Please design the fastener that holds together the two halves of a fuse holder's pole, both glass-filled PBT. Once closed, a pole is never opened again.

Depths count from the floor of a 4.5 mm counterbore, 2.5 mm below the outer face. The next pole lies flat against that face, so nothing may stand out. From there a hole at least 2.5 mm wide runs 15.5 mm to the seam. In the far half it continues at 2.28 mm to a depth of 22.3 mm, then narrows to about 2 mm and ends blind, because no metal may show on that side. You can reach it only from the counterbore.

Tightening a terminal at 3 N m turns its 10 mm long clamp in its pocket. If only the side walls stop it, they are pushed apart with 3,000 / 10 = 300 N. Let one fastener hold that. The cabinet is dry and warm. Yearly need: 360,000.

With a blind hole there is no far end to spread or put a nut on, so the fastener must grip the plastic by itself. I chose a headed brass pin with a knurled tip, driven in from the open side.

The shank is 2.3 mm thick and 22 mm long. Its tip measures 2.4 mm over the knurl, which is drawn plain here. That passes the 2.5 mm hole freely, then bites 0.12 mm on diameter in the 2.28 mm one. The last 6.5 mm sits in the far half and stops 0.3 mm short of the step. The end tapers to 1.7 mm to find the hole.

The head is 4.2 mm across and 1 mm high, so it lies 1.5 mm below the face. It bears on π/4 × (4.2² − 2.5²) = 8.9 mm², and 300 N puts 34 MPa on the PBT, well below its strength. A recess 0.7 mm deep hollows the head.

C260 brass cold-heads and knurls well and needs no plating against rust. The knurl's hold at 300 N is to be tested.

CAD program (build123d, mm):

```python
"""Rivet."""

from build123d import *

RIVET_D = 2.3
RIVET_HEAD = (4.2, 1)
RIVET_L = 22


def outline(points, mode=Mode.ADD):
    """Adds a polygon to the sketch; a third number rounds that corner."""
    with BuildSketch() as shape:
        Polygon(*[p[:2] for p in points], align=None)
        for *corner, radius in (p for p in points if len(p) == 3):
            fillet(shape.vertices().sort_by_distance(corner)[0], radius)
    return add(shape.sketch, mode=mode)


def rivet_profile(length):
    r, (head, high) = RIVET_D / 2, RIVET_HEAD
    return [(0, -length), (r - 0.3, -length), (r, 0.8 - length), (r, 0), (head / 2, 0), (head / 2, high - 0.3),
            (head / 2 - 0.3, high), (r - 0.1, high), (r - 0.5, 0.3), (0, 0.3)]


length = RIVET_L

with BuildPart() as rivet:
    with BuildSketch(Plane.XZ):
        outline(rivet_profile(length))
    revolve(axis=Axis.Z)

result = rivet.part
```
